- Stiffens the tail cover of a climbing crawler where its tether plugs in and is tied. The cover is 2 mm aluminium sheet; this part lies against its inside.
- Datum: the socket's centre. The socket has an M20 thread with a flat 9 mm below centre, which keeps it from turning. The thread reaches 8 mm in from the cover's outside, and its nut is 3 mm thick.
- A U-bolt takes the tether's pull, 200 N straight rearward. Its M4 legs stand 10.5 mm either side, 16 mm below the datum, with nuts on the inside.
- The cover's flat inner face reaches from 22 mm below the datum to 13 mm above, and 75 mm to either side.
- Inside a sealed hull; 200 a year.

The tether pulls on two small nuts. The cover alone would hold the steady pull: with all 200 N on one nut midway up the 35 mm flat, and the folds taken as mere hinges, 2 mm of 5052-H32 bows by about 0.1 mm at about 80 MPa, and yields at about 190. The plate is a reserve for jerks on the tether and knocks on the plug. A second 2 mm sheet, bonded on, makes the wall 4 mm thick and up to eight times as stiff, since stiffness goes with the cube of thickness. The pull presses the plate against the cover, so the bond isn't peeled.

More thickness is hardly possible. Cover, plate and nut take 2 + 2 + 3 = 7 mm of the socket's 8 mm thread.

I make it 80 x 34 mm, which nearly fills the flat's height and spreads the load well beyond the U-bolt's legs. It is laser-cut from 5052 and tumbled, with no bend and no machining. The socket's hole is 20.2 mm across and repeats the flat, 9.1 mm from its centre, so both sheets keep the socket from turning. Two 4.5 mm holes pass the legs.

The model, in FreeCAD:

```python
"""Socket doubler. Bonded inside the tail cover, behind the socket and the tether eye, which is the U-bolt.

The origin is the plate's middle, 4.5 mm below the socket's centre; y points up and z rearward, and the face at z = 2 lies on the cover.
SOCKET_Z, DOUBLER_Z and TETHER_EYE_Z are heights above the surface that the crawler drives on.
"""

import math

import FreeCAD as App
import Part
from FreeCAD import Vector

SIDES = (-1, 1)
DOWN = Vector(0, 0, -1)
CLEAR = {2.5: 2.9, 3: 3.4, 4: 4.5, 5: 5.5}  # clearance holes
POCKET_R = 4.5
SHEET = 2
PANEL_PLAY = 0.2
SOCKET_D = 20
SOCKET_Z, SOCKET_FLAT, DOUBLER, DOUBLER_Z = 52, 9, (80, 34), 47.5  # the flat keeps the socket from turning
TETHER_EYE_Z = 36
TETHER_EYE_D = 4
EYE_SPAN = 21


def socket_hole():
    radius = (SOCKET_D + PANEL_PLAY) / 2
    flat = -(SOCKET_FLAT + 0.1)
    half = math.sqrt(radius**2 - flat**2)
    right, left = Vector(half, flat, 0), Vector(-half, flat, 0)
    arc = Part.Arc(right, Vector(0, radius, 0), left)
    return Part.Face(Part.Wire([arc.toShape(), Part.LineSegment(left, right).toShape()]))


def pierce(shape, diameter, places, depth=SHEET):
    """Holes through a sheet or plate, from places on its outside."""
    for place in places:
        shape = shape.cut(Part.makeCylinder(diameter / 2, depth, Vector(*place), DOWN))
    return shape


width, height = DOUBLER
plate = Part.makeBox(width, height, SHEET, Vector(-width / 2, -height / 2, 0))
corners = [e for e in plate.Edges if e.BoundBox.ZLength > SHEET / 2]
plate = plate.makeFillet(POCKET_R, corners)

socket = socket_hole().extrude(Vector(0, 0, SHEET))
plate = plate.cut(socket.translated(Vector(0, SOCKET_Z - DOUBLER_Z, 0)))
plate = pierce(plate, CLEAR[TETHER_EYE_D], [(side * EYE_SPAN / 2, TETHER_EYE_Z - DOUBLER_Z, SHEET) for side in SIDES])

result = plate
Part.show(result)
```
